A worm gearmotor steers our cart through a bought friction hub, which must slip before the worm's teeth are hurt. This part is the lever gripped in that hub. It pulls both tie rods.

Measured from the hub's vertical axis:
- the hub's barrel is 13.96 mm across; its friction linings, 25 mm across, press on the lever's upper and lower faces;
- both tie rods hang on one M6 screw that comes up from below, 34 mm behind the axis;
- a magnet holder is hung underneath by two M3 screws, 17 mm to the left and right. It must turn with the lever, even after a slip.

The hub slips at 7 N m, so the pin sees 206 N in the middle of its travel, and at most about 237 N at either end, where the rods pull on an arm of only 29.5 mm. Travel is 25° each way, at about 48° a second. It sits inside the tub, dry but not sealed. Quantity: 12 a year.

The friction linings decide the material. They rub on both faces at each slip, and aluminium would score, so I mill the lever from C45 and have it blackened.

The hub end is a 42 mm disc. The linings cover 25 mm of it, and the M3 threads at 17 mm still have 2.5 mm of metal outside them. The bore is reamed to 14 mm, 0.04 mm over the barrel, so the lever turns truly when it slips. Its upper edge is chamfered.

From the disc an 18 mm wide tongue runs to the pin, joined with 6 mm radii. Even the full 7 N m on its 6 x 18 mm section is only 22 MPa, so strength does not set the thickness. The pin's thread does: 6 mm gives an M6 screw six full turns, and no nut is needed on top. The screw goes in with medium threadlocker, because the rods pull it to and fro and it would drop out if it worked loose.

The model, in build123d:

```python
"""Steering crank. Clamped between the linings of the slip hub, which gives way to a knock on a wheel before the worm's teeth do."""

from build123d import *

LEAD_IN = 0.5
SIDES = (1, -1)  # right, left
UNDER = (Align.CENTER, Align.CENTER, Align.MAX)
CRANK_R = 34
CRANK_T = 6
CRANK_HUB = 42
CRANK_TIP = 18
SLIP_BARREL = 14
HOLDER_SCREW = 17


def holes(places, d, deep):
    """Holes that go in against the z axis of each place."""
    with Locations(*places):
        Cylinder(d / 2, deep, align=UNDER, mode=Mode.SUBTRACT)


def countersinks(places, d):
    with Locations(*places):
        Cone(0, d / 2, d / 2, align=UNDER, mode=Mode.SUBTRACT)


def slot(length, width, middle=(0, 0), turn=0):
    with BuildSketch() as sketch:
        with Locations(middle):
            SlotOverall(length, width, rotation=turn)
    return sketch.sketch


with BuildPart() as crank:
    with BuildSketch():
        Circle(CRANK_HUB / 2)
        add(slot(CRANK_R + CRANK_TIP, CRANK_TIP, (0, -CRANK_R / 2), 90))
    extrude(amount=CRANK_T)
    fillet(crank.edges().filter_by(Axis.Z).filter_by(lambda edge: -CRANK_HUB / 2 < edge.center().Y < -CRANK_TIP / 2), 6)
    holes([(0, 0, CRANK_T)], SLIP_BARREL, CRANK_T)
    countersinks([(0, 0, CRANK_T)], SLIP_BARREL + 2 * LEAD_IN)
    holes([(0, -CRANK_R, CRANK_T)], 6, CRANK_T)
    holes([(s * HOLDER_SCREW, 0, CRANK_T) for s in SIDES], 3, CRANK_T)

result = crank.part
```
